A knee damper hangs between two aluminium cheeks and swings by up to 6 degrees as the knee bends. Design the pivot that carries it on each side. A leg takes two, so 500 a year.

Measure from the cheek's outer seat, a 19 mm spot face, going inward. The cheek is cast A356, 7 mm thick, in a boss of 11 mm radius. The damper has a dry composite bush with a 10 mm bore, which runs from 7.2 to 14.2 mm deep; its hole ends at 14.7. Outside the seat there are 3.5 mm under a cover.

The damper pushes with 7.85 kN, shared by both sides. Water and grit get in. The damper is lifted into place first, so the pivot must go in and come out from outside, with a hand tool.

Half of 7.85 kN acts in the middle of the bush, 3.8 mm beyond the pin's shoulder. That bends the 9.97 mm journal with 3,925 N × 3.8 mm / 97.3 mm³ = 153 MPa, which tempered 420 stainless carries easily. It stands fresh water in the bush, but salt water can pit it, so the leg is rinsed after the sea.

The pin screws in from outside. An M14 × 1 thread in the cheek is larger than the journal, so the journal passes through it. An 18 mm head, 2.5 high, seats in the spot face and takes the tightening, with a relief groove under it. Nothing in the pin's shape keeps it from working loose as the bush rubs to and fro on it, so its thread takes medium thread locker, which a hand key still undoes. The locker goes on the pin's clean thread, not into the cheek's, so that the cheek wipes any excess back toward the relief groove; on the journal it would glue the dry bush. A pin that has been out gets fresh locker.

The journal ends 14 mm deep, short of the hole's floor, with a tapered nose to find the bush. A 6 mm hexagon socket keeps the head low.

Journal, thread and head seat are turned in one chucking, so that both pins line up across the damper.

CAD program (FreeCAD, mm):

```python
"""Trunnion pin. z = 0 is the cheek's outer seat; depths inward from it run to -z."""

import FreeCAD as App
import Part
from FreeCAD import Vector
from math import cos, pi, radians, sin, tan

DRILL_POINT = 118
HEX_KEY, HEX_PILOT_D = 6, 6.1
SOCKET_DEPTH, SOCKET_PILOT_DEPTH = 5, 6.5
TRUNNION_CHEEK_X = 23.5
TRUNNION_SEAT_X = 30.5
TRUNNION_D, TRUNNION_L, TRUNNION_HEAD_D, TRUNNION_HEAD_T = 10, 14, 18, 2.5
TRUNNION_SHANK = TRUNNION_SEAT_X - TRUNNION_CHEEK_X - 0.1
TRUNNION_OUTSIDE = [(TRUNNION_D - 1, -TRUNNION_L), (TRUNNION_D - 0.03, 0.8 - TRUNNION_L), (TRUNNION_D - 0.03, -TRUNNION_SHANK), (12.6, -TRUNNION_SHANK), (14, 0.7 - TRUNNION_SHANK), (14, 0), (TRUNNION_HEAD_D, 0),
                    (TRUNNION_HEAD_D, TRUNNION_HEAD_T - 1), (TRUNNION_HEAD_D - 2, TRUNNION_HEAD_T)]
TRUNNION_RELIEF = (12.5, -1.6, 0)


def half_section(rows):
    """A turned outline, closed along its axis."""
    points = [Vector(d / 2, 0, z) for d, z in rows]
    points = [Vector(0, 0, points[0].z)] + points + [Vector(0, 0, points[-1].z)]
    return Part.Face(Part.makePolygon(points + [points[0]]))


def turned(section):
    return section.revolve(Vector(0, 0, 0), Vector(0, 0, 1), 360)


def groove(root, z0, z1, rim=60):
    """A groove between two diameters."""
    base = Vector(0, 0, z0)
    return Part.makeCylinder(rim / 2, z1 - z0, base).cut(Part.makeCylinder(root / 2, z1 - z0, base))


def drill(d, top, depth):
    """A drilled hole with its point, down from top."""
    tip = depth + d / 2 / tan(radians(DRILL_POINT / 2))
    return turned(half_section([(0.02, top - tip), (d, top - depth), (d, top + 1)]))


def hex_socket(flats, top, depth):
    r = flats / 2 / cos(pi / 6)
    points = [Vector(r * cos(i * pi / 3), r * sin(i * pi / 3), top) for i in range(6)]
    return Part.Face(Part.makePolygon(points + [points[0]])).extrude(Vector(0, 0, -depth))


# Tempered 420 stainless. The thread takes medium thread locker, the journal none; the leg is rinsed after the sea.
pin = turned(half_section(TRUNNION_OUTSIDE))
pin = pin.cut(groove(*TRUNNION_RELIEF)).removeSplitter()
pin = pin.cut(drill(HEX_PILOT_D, TRUNNION_HEAD_T, SOCKET_PILOT_DEPTH))
pin = pin.cut(hex_socket(HEX_KEY, TRUNNION_HEAD_T, SOCKET_DEPTH)).removeSplitter()

result = pin
Part.show(result)
```
